- Joins the outer bearings of three wire rollers on a saw's rocking head. 30 a year.
- Seen from the front, the bearings' axes lie 225 mm from the head's centre at 30°, 150° and 270°.
- Each bearing is 40 x 80 x 28 and needs 1 mm of float each way. A cap, held by three M6 screws on a 100 mm circle, reaches 2 mm into its bore in front. Behind it come 8 mm of grease room and a seal 50 x 68 x 8. Grease must be pressed in from outside.
- Two bars carry the plate, 265 mm from the centre at 210° and 330°. Their spigots are 40 mm across and 37 mm long. An M20 screw from the front holds the plate on each.
- Each roller presses its bearing toward the centre with 6.7 kN.
- For roller changes the plate comes off forward on a sling, over a rim 325 mm below the centre. Fallen slices are taken out through its middle.
- It stands in abrasive slurry.

The three roller loads point to the centre, so a plate in one piece lets them cancel inside it, and the bars are spared them. Along each side of the triangle it is pressed with 6.7 kN / √3 = 3.9 kN. Over the 90 x 48 mm above the middle opening that is about 1 MPa on average.

The thickness comes from what sits in each bore: 2 mm of cap, 28 mm of bearing with 1 mm of float on either side, 8 mm of grease and 8 mm of seal make 48 mm. A drilling from the rim leads to each grease room.

The plate is cut from S355 by plasma. All bearing and spigot seats are bored in one set-up, from both faces on a turning table, because their positions decide whether the rollers lie parallel. It is nickel-plated.

It weighs about 72 kg, so a 180 mm opening in the middle takes the sling, and a hand for the slices. Square edges can cut both, so the opening's are milled to a radius of 8 mm on both faces. A 1 t webbing sling is about 6 mm thick, and wants no smaller radius than that. The outline keeps 68 mm round every axis, and passes 32 mm above the rim.

The part in OpenSCAD (millimetres):

```openscad
// Outboard plate. The z axis is the head's axis and points to the rear; z = 0 lies 507 mm behind the plate.
// y points up and, seen from the front, x points to the left.

$fn = 96;

DRILL_POINT = 0.3;  // of the diameter, at 118 degrees
ROLLER_CIRCLE = 225;
ROLLER_ANGLES = [30, 150, 270];
TAPER_L = 35;
OUTBOARD_X = [-555, -507];
OUTBOARD_BEARING_X = [-552, -524];
OUTBOARD_FLOAT = 1;  // each way: the spindle alone locates its roller
TIE_REACH = TAPER_L + 2;
GREASE_X = -519;  // grease is pressed in between bearing and seal, and leaves under the lip
GREASE_THREAD = 6;
OUTBOARD_RING_OUTSIDE = 80;
HUB_SEAL_OUTSIDE = 68;
TIE_CIRCLE = 265;
TIE_ANGLES = [210, 330];
TIE_SPIGOT = 40;
OUTBOARD_RIM = 68;
OUTBOARD_HOLE = 180;
OUTBOARD_HOLE_ROUND = 8;  // radius of its edges, which bear the sling

OUTBOARD_SCREW_HOLE = 22;  // M20
CAP_SCREW = 6;
CAP_SCREW_PITCH = 1;
CAP_SCREW_CIRCLE = 100;
CAP_SCREW_DEPTH = 12;

front = OUTBOARD_X[0];
back = OUTBOARD_X[1];
eps = 0.01;

function polar(radius, angle, z = 0) = [radius * cos(angle), radius * sin(angle), z];

OUTBOARD_CORNERS = [
    polar(ROLLER_CIRCLE, 30),
    polar(ROLLER_CIRCLE, 150),
    polar(TIE_CIRCLE, 210),
    polar(ROLLER_CIRCLE, 270),
    polar(TIE_CIRCLE, 330)
];

// Revolves corners given as [diameter, z] about the z axis.
module revolved(profile) {
    rotate_extrude()
        polygon([for (p = profile) [p[0] / 2, p[1]]]);
}

// A tapped hole along z; the core hole goes three pitches deeper and ends in the drill's point.
module blind_thread(d, depth, pitch) {
    core = d - pitch;
    floor_z = depth + 3 * pitch;
    revolved([[0, -eps], [d, -eps], [d, depth], [core, depth],
              [core, floor_z], [0, floor_z + DRILL_POINT * core]]);
}

module outline() {
    offset(r = OUTBOARD_RIM, $fn = 192)
        polygon([for (p = OUTBOARD_CORNERS) [p[0], p[1]]]);
}

// Takes the sling, and a hand for the slices; rounded at both faces.
module opening() {
    round_r = OUTBOARD_HOLE_ROUND;
    mouth = OUTBOARD_HOLE + 2 * round_r;
    revolved(concat(
        [[0, front - eps], [mouth, front - eps]],
        [for (a = [0 : 10 : 90]) [mouth - 2 * round_r * sin(a), front + round_r * (1 - cos(a))]],
        [for (a = [90 : -10 : 0]) [mouth - 2 * round_r * sin(a), back - round_r * (1 - cos(a))]],
        [[mouth, back + eps], [0, back + eps]]
    ), $fn = 192);
}

// Seats of the bearing and the seal, with a chamfer at both mouths.
module bearing_bore(lead = 1) {
    shoulder = OUTBOARD_BEARING_X[1] + OUTBOARD_FLOAT;
    revolved([
        [0, front - eps],
        [OUTBOARD_RING_OUTSIDE + 2 * lead, front - eps],
        [OUTBOARD_RING_OUTSIDE + 2 * lead, front],
        [OUTBOARD_RING_OUTSIDE, front + lead],
        [OUTBOARD_RING_OUTSIDE, shoulder],
        [HUB_SEAL_OUTSIDE, shoulder],
        [HUB_SEAL_OUTSIDE, back - lead],
        [HUB_SEAL_OUTSIDE + 2 * lead, back],
        [HUB_SEAL_OUTSIDE + 2 * lead, back + eps],
        [0, back + eps]
    ]);
}

module grease_port() {
    depth = OUTBOARD_RIM - HUB_SEAL_OUTSIDE / 2 + 1;
    revolved([[0, -eps], [GREASE_THREAD, -eps], [GREASE_THREAD, 9],
              [5, 9], [5, depth], [0, depth]]);
}

module plate() {
    difference() {
        translate([0, 0, front])
            linear_extrude(back - front)
                outline();

        opening();

        for (a = ROLLER_ANGLES)
            translate(polar(ROLLER_CIRCLE, a)) {
                bearing_bore();
                for (b = [0, 120, 240])
                    translate(polar(CAP_SCREW_CIRCLE / 2, b, front))
                        blind_thread(CAP_SCREW, CAP_SCREW_DEPTH, CAP_SCREW_PITCH);
            }

        for (a = TIE_ANGLES) {
            translate(polar(TIE_CIRCLE, a, back - TIE_REACH - 1))
                cylinder(d = TIE_SPIGOT, h = TIE_REACH + 1 + eps);
            translate(polar(TIE_CIRCLE, a, front - eps))
                cylinder(d = OUTBOARD_SCREW_HOLE, h = back - front - TIE_REACH + eps);
        }

        // The upper ports open upward, the lowest one downward.
        for (a = ROLLER_ANGLES) {
            way = a < 180 ? 1 : -1;
            translate(polar(ROLLER_CIRCLE, a, GREASE_X) + [0, way * OUTBOARD_RIM, 0])
                rotate([90 * way, 0, 0])
                    grease_port();
        }
    }
}

plate();
```
